When a pool cleaner's hose pulls, its turning spigot is held back by the lip of a nut. Both are polycarbonate and should not rub on each other. Design the lining between them.

Zero is the underside of the lip; up is toward the hose. The lip is 3 mm thick with a hole of 38.8 mm, and the nut's bore below it is 43.1 mm. The spigot's journal, 35.8 mm, passes through the hole up to +4.2, where the hose cuff begins. Its flange, 42.4 mm across, has its top at -1.5 while it rests on its lower bearing.

Loads: 50 N upward, and the hose's sideways pull. The spigot should have 0.2 to 0.4 mm of end play. It runs in pool water without grease and turns slowly. It goes in from below. 30,000 a year.

Acetal slides on polycarbonate in water without grease, so the lining is a flanged bush, injection moulded.

The flange is 1.2 mm thick in a 1.5 mm gap, which gives 0.3 mm of end play. It is 42.4 mm across, like the spigot's flange. Less the chamfered bore, about 337 mm² bear the 50 N, at 0.15 MPa.

The sleeve is 38.6 mm outside, with 0.1 mm a side in the lip, and 36.2 mm inside, with 0.2 mm a side round the journal. Its wall is 1.2 mm. It ends level with the top of the lip, so the cuff 1.2 mm above does not touch it.

One core forms both the bore and the thrust face, so no parting line crosses a running surface. The bush needs no fastening: the lip stops it upward and the spigot's flange downward.

The model, in CadQuery:

```python
"""Slip bush. Lines the nut's lip: the spigot's upper journal, and its thrust face when the hose pulls.

Z = 0 is the underside of the bush's flange, 1.2 mm below the underside of the lip; up is toward the hose.
"""

import math
import cadquery as cq

BORE_DRAFT = 0.6  # degrees, on cores and ribs
GUIDE = 0.2  # play of pilots and journals, a side
STOP_R = 17.9
RACE_R = 21.2
BUSH_WALL = 1.2
NUT_LIP_T = 3
BUSH_R = STOP_R + GUIDE + BUSH_WALL


def slope(length, degrees=BORE_DRAFT):
    return length * math.tan(math.radians(degrees))


bore, top = STOP_R + GUIDE, BUSH_WALL + NUT_LIP_T
bush = (
    cq.Workplane("XZ")
    .polyline([
        (bore + 0.4, 0),
        (RACE_R, 0),
        (RACE_R, BUSH_WALL),
        (BUSH_R, BUSH_WALL),
        (BUSH_R, top - 0.3),
        (BUSH_R - 0.3, top),
        (bore, top),
        (bore + slope(top), 0.4),
    ])
    .close()
    .revolve(360, (0, 0, 0), (0, 1, 0))
)

result = bush
```
